In a paint can's lid, a thumb lever pulls a sliding gate open. This part joins the two.

- Lever end: two open-topped notches, 2.2 mm wide, in cheeks 20.4 mm apart over their outsides. Once the part lies in them, the head of a screw in the lever, midway between the cheeks, keeps it from lifting out.
- Gate end: two 2.2 mm eyes on one cross axis, in skirts that start 16.8 mm from the centre line and end at 19.1 mm. The eyes lie 21.2 mm from the notches.
- Between the skirts, two blocks on the gate reach out to 12.3 mm from the centre line. The part must pass outside them, and they keep it from closing inward.
- It turns 37° against the lever at each stroke.
- Pull: 220 N if the gate is stuck.
- It must go into the eyes from between the skirts, by hand, with no loose fasteners.
- Solvent splashes; 200,000 a year.

A single bent wire needs no fasteners at the eyes, and the lever's screw keeps it in the notches. I use 2 mm stainless spring wire: a bar across the notches, two legs 27 mm apart on centres, and ends turned outward into the eyes.

Fitting sets the temper. Each end must be pinched in by 2.3 mm to pass the skirt. Bar and legs bend together, and the wire reaches about 1,000 MPa: fine for hard-drawn spring wire, but soft wire would stay bent.

In a jam each leg pulls 110 N. The middle of the eye is 4.45 mm outside the leg, so the bending is 110 × 4.45 = 490 Nmm, or roughly 620 MPa.

The legs run 0.2 mm outside the blocks, so the ends can't leave the eyes once it has swung up beside them. All four bends are square with a 3 mm radius on the wire's middle, and lie in one plane, which suits a simple bending machine.

The model, in FreeCAD:

```python
"""Link. Its bar lies along y at the origin, its legs along x."""

import math
import FreeCAD as App
import Part
from FreeCAD import Vector

NOTCH, EYE = (-29.2, 33.4), (-8, 32.6)  # the link's pivots in lever and gate
WIRE_D, LINK_HALF, LINK_BEND = 2, 13.5, 3
GATE_HALF = 19.1
LINK_L = math.dist(NOTCH, EYE)

# how far the middle of a bend lies from its sharp corner, in x and in y
MID = LINK_BEND * (1 - math.sqrt(0.5))

p1 = Vector(LINK_L, -GATE_HALF, 0)
p2 = Vector(LINK_L, -LINK_HALF - LINK_BEND, 0)
p3 = Vector(LINK_L - LINK_BEND, -LINK_HALF, 0)
p4 = Vector(LINK_BEND, -LINK_HALF, 0)
p5 = Vector(0, -LINK_HALF + LINK_BEND, 0)
p6 = Vector(0, LINK_HALF - LINK_BEND, 0)
p7 = Vector(LINK_BEND, LINK_HALF, 0)
p8 = Vector(LINK_L - LINK_BEND, LINK_HALF, 0)
p9 = Vector(LINK_L, LINK_HALF + LINK_BEND, 0)
p10 = Vector(LINK_L, GATE_HALF, 0)

path = Part.Wire([
    Part.makeLine(p1, p2),
    Part.Arc(p2, Vector(LINK_L - MID, -LINK_HALF - MID, 0), p3).toShape(),
    Part.makeLine(p3, p4),
    Part.Arc(p4, Vector(MID, -LINK_HALF + MID, 0), p5).toShape(),
    Part.makeLine(p5, p6),
    Part.Arc(p6, Vector(MID, LINK_HALF - MID, 0), p7).toShape(),
    Part.makeLine(p7, p8),
    Part.Arc(p8, Vector(LINK_L - MID, LINK_HALF + MID, 0), p9).toShape(),
    Part.makeLine(p9, p10),
])

profile = Part.Wire([Part.makeCircle(WIRE_D / 2, p1, Vector(0, 1, 0))])
result = path.makePipeShell([profile], True, False)
Part.show(result)
```
